The last reduction to a tug's drive wheel is a chain, and this is the sprocket on the wheel's hub.

- Chain: duplex 16B, 25.4 mm pitch. The driving sprocket has 13 teeth, and the ratio must be 3:1.
- Datum: the inboard face of the hub's 244 mm flange. The chain's middle runs 23.75 mm inboard of it.
- The hub has a 149.95 mm pilot, 12.5 mm long, inboard of that face, and six M12 threads, 21 mm deep, on a 205 mm circle.
- The casing's floor is 175 mm below the axis, and the chain must clear it.
- The wheel's brake torque reaches 2 kN m.
- The chain is greased and enclosed.
- The sprocket must be replaceable without a new hub.

Each machine has one a side: 24 a year.

Three to one from 13 teeth means 39 teeth, on a pitch radius of 157.8 mm. The chain's plates then reach about 168 mm, which leaves 7 mm over the casing's floor. At 2 kN m the chain pulls 12.7 kN.

I start from a flame-cut C45 ring, turn it, and mill each row of teeth from its own side. At 24 a year that needs no special hob. The rows are 15.6 mm wide, with a groove between them for the chain's middle plates. Each row's teeth are chamfered 1.5 mm on both sides; the chamfers at the groove are turned along with it. With chamfers only on the sprocket's two outer sides, a chain that runs off to either side would meet a square edge in one of the rows.

The full width is 47.5 mm, centred on the chain, but only an 18 mm web meets the hub. It fits the pilot at 150 mm, and has six 13.5 mm holes. The 250 mm recess on the inboard side takes the screw heads, so nothing stands out past the teeth. About 18 mm of steel remains between the recess and the groove.

The model, in FreeCAD:

```python
"""Large sprocket. z runs outboard from the inboard face of the teeth; the datum, the hub's flange face, lies at z = 47.5."""

import FreeCAD as App
import Part
from FreeCAD import Vector
from math import cos, pi, radians, sin, tan

CLEAR = {4: 4.5, 5: 5.5, 6: 6.6, 8: 9, 10: 11, 12: 13.5, 16: 17.5}
CHAIN_PITCH = 25.4
LARGE_TEETH = 39
ROW_W = 15.6
SPROCKET_W = 47.5
HUB_PCD = 205
HUB_PILOT = 150
SPROCKET_WEB = 18
SPROCKET_RECESS = 250


def section(*corners):
    """Half the section of a round piece: corners (radius, z) or (radius, z, chamfer)."""
    places = [Vector(c[0], 0, c[1]) for c in corners]
    points = []
    for k, corner in enumerate(corners):
        here = places[k]
        neighbours = (places[k - 1], places[(k + 1) % len(places)])
        points += [here + (n - here).normalize() * corner[2] for n in neighbours] if len(corner) > 2 else [here]
    return Part.Face(Part.makePolygon(points + points[:1]))


def polar(radius, angle):
    return Vector(radius * cos(radians(angle)), radius * sin(radians(angle)), 0)


def bolt_circle(diameter, count):
    return [polar(diameter / 2, 360 * k / count) for k in range(count)]


def pitch_radius(teeth):
    return CHAIN_PITCH / 2 / sin(pi / teeth)


def tip_radius(teeth):
    return round(pitch_radius(teeth) + 5)


def shroud_radius(teeth):
    return round(pitch_radius(teeth) - 15)


def tooth_gap(teeth):
    """One gap of a chain wheel, on +x: a seat for the roller between two straight flanks."""
    seat, flank, reach = 8.1, radians(34 - 90 / teeth), 16
    centre = pitch_radius(teeth)
    corner = centre - seat / sin(flank)
    far = centre + reach * 0.6
    half_width = (far - corner) * tan(flank)
    upper = Vector(centre - seat * sin(flank), seat * cos(flank), 0)
    lower = Vector(upper.x, -upper.y, 0)
    arc = Part.Arc(upper, Vector(centre - seat, 0, 0), lower).toShape()
    flanks = Part.makePolygon([lower, Vector(far, -half_width, 0), Vector(far, half_width, 0), upper])
    return Part.Face(Part.Wire([arc] + flanks.Edges))


HUB_BOLTS = bolt_circle(HUB_PCD, 6)


def tooth_rows(teeth):
    """Two rows, each chamfered on both sides, with a groove between them for the chain's middle plates."""
    tip, shroud = tip_radius(teeth), shroud_radius(teeth)
    return [(tip, 0, 1.5), (tip, ROW_W, 1.5), (shroud, ROW_W), (shroud, SPROCKET_W - ROW_W), (tip, SPROCKET_W - ROW_W, 1.5), (tip, SPROCKET_W, 1.5)]


def large_sprocket_section():
    bore, web, recess = HUB_PILOT / 2, SPROCKET_W - SPROCKET_WEB, SPROCKET_RECESS / 2
    return section(*tooth_rows(LARGE_TEETH), (bore, SPROCKET_W, 1), (bore, web, 1), (recess, web), (recess, 0, 1))


def tooth_gaps(teeth):
    gap = tooth_gap(teeth).extrude(Vector(0, 0, SPROCKET_W))
    return [gap.rotated(Vector(0, 0, 0), Vector(0, 0, 1), 360 * k / teeth) for k in range(teeth)]


sprocket = large_sprocket_section().revolve(Vector(0, 0, 0), Vector(0, 0, 1), 360)
sprocket = sprocket.cut(tooth_gaps(LARGE_TEETH))
sprocket = sprocket.cut([Part.makeCylinder(CLEAR[12] / 2, SPROCKET_W, p) for p in HUB_BOLTS])

result = sprocket
Part.show(result)
```
